- This part carries the rear end of an instrument's covers above its chassis. 200 are needed a year.
- Datum: x from the centreline, y rearward, z up from the bench.
- Below: a flat plate with its top at z 123 and M3 threads at x ±112, y 135.
- Above: the main cover has M3 inserts facing down at z 364, x ±100, y 160. Its walls are about 255 mm apart there.
- Behind: a rear cover's tongue, 61 mm wide and 3 mm thick, rests on this part at y 153, z 263, with 56 N.
- Cables and cooling air pass through from front to back, in a gap at least 180 mm wide and 100 mm high above the lower plate.
- A camera body reaches back to y 106. A circuit board starts at y 168, just above the lower plate.
- Worst load: 100 N sideways on the covers at z 480. Assume this part takes it alone.

Two levels of screws, 241 mm apart and offset 25 mm in y, suit one folded sheet: a foot, a leaning web and a top flange. It is 1.5 mm 5052 aluminium, laser cut, bent at a radius of one thickness and anodised. At 252 mm wide it just passes between the cover's walls.

An arch 196 mm wide and about 117 mm high lets cables and air through and leaves two legs 28 mm wide. Hinged at their single foot screws, the legs bend sideways at 50 N x 120 mm / 196 mm³ = 31 MPa. The feet are weaker: the load's height lifts one with 100 x 357 / 224 = 159 N, and over the 10 mm from screw head to web that means about 150 MPa. The alloy yields at about 190 MPa, so the knock is to be tested.

Above the arch, a slot 64 x 12 mm takes the rear cover's tongue on its lower edge.

CAD program (OpenSCAD, mm):

```openscad
// Back plate.

$fn = 96;
eps = 0.01;

CLEARANCE = 3.4; // M3
SHEET = 1.5;

SLAB = 6;
BOX_X = 128;
CEILING = 117;
TOP = CEILING + SLAB;
PLATE_WIDTH = 2 * BOX_X - 4;
BACK_TOP = 364;
BACK_LINE = [[142, TOP + SHEET / 2], [121, TOP + SHEET / 2], [174, BACK_TOP - SHEET / 2], [152, BACK_TOP - SHEET / 2]];
BACK_RISE = BACK_LINE[2] - BACK_LINE[1];
BACK_ANGLE = atan2(BACK_RISE[1], BACK_RISE[0]);
TONGUE = 64;
TONGUE_SLOT = [0, 153.1, 268.6];
BACK_SCREWS = [for (s = [-1, 1]) [s * 100, 160, BACK_TOP - SHEET]];
LEG_SCREWS = [for (s = [-1, 1]) [s * 112, 135, TOP + SHEET]];

function arc(centre, r, start, end, steps = 24) =
    [for (i = [0 : steps]) let (a = start + (end - start) * i / steps)
        centre + r * [cos(a), sin(a)]];

// One face of the sheet, at a distance t from its middle line.
function sheet_side(line, angle, t) =
    let (r = 1.5 * SHEET, setback = r / tan(angle / 2))
    concat(
        [line[0] - [0, t]],
        arc(line[1] + [setback, r], r + t, 270, angle + 90),
        arc(line[2] - [setback, r], r - t, angle - 90, 90),
        [line[3] - [0, t]]
    );

// Extrudes a YZ profile to both sides of the middle.
module across(width) {
    rotate([90, 0, 90])
        linear_extrude(height = width, center = true)
            children();
}

// Sheet along a middle line, bent at an inside radius of one thickness.
module folded(line, angle, width) {
    outer = sheet_side(line, angle, SHEET / 2);
    inner = sheet_side(line, angle, -SHEET / 2);
    across(width)
        polygon(concat(outer, [for (i = [len(inner) - 1 : -1 : 0]) inner[i]]));
}

// Clearance holes under screw heads.
module clear(places, d, grip, turn = [0, 0, 0]) {
    for (place = places)
        translate(place)
            rotate(turn)
                translate([0, 0, -grip - eps])
                    cylinder(d = d, h = grip + 2 * eps);
}

difference() {
    folded(BACK_LINE, BACK_ANGLE, PLATE_WIDTH);

    // the arch for cables and air
    across(2 * 98)
        polygon([[100, TOP - eps], [160, TOP - eps], [160, 237], [100, 250]]);

    translate(TONGUE_SLOT)
        rotate([BACK_ANGLE, 0, 0])
            cube([TONGUE, 12, 3 * SHEET], center = true);

    clear(BACK_SCREWS, CLEARANCE, SHEET, [180, 0, 0]);
    clear(LEG_SCREWS, CLEARANCE, SHEET);
}
```
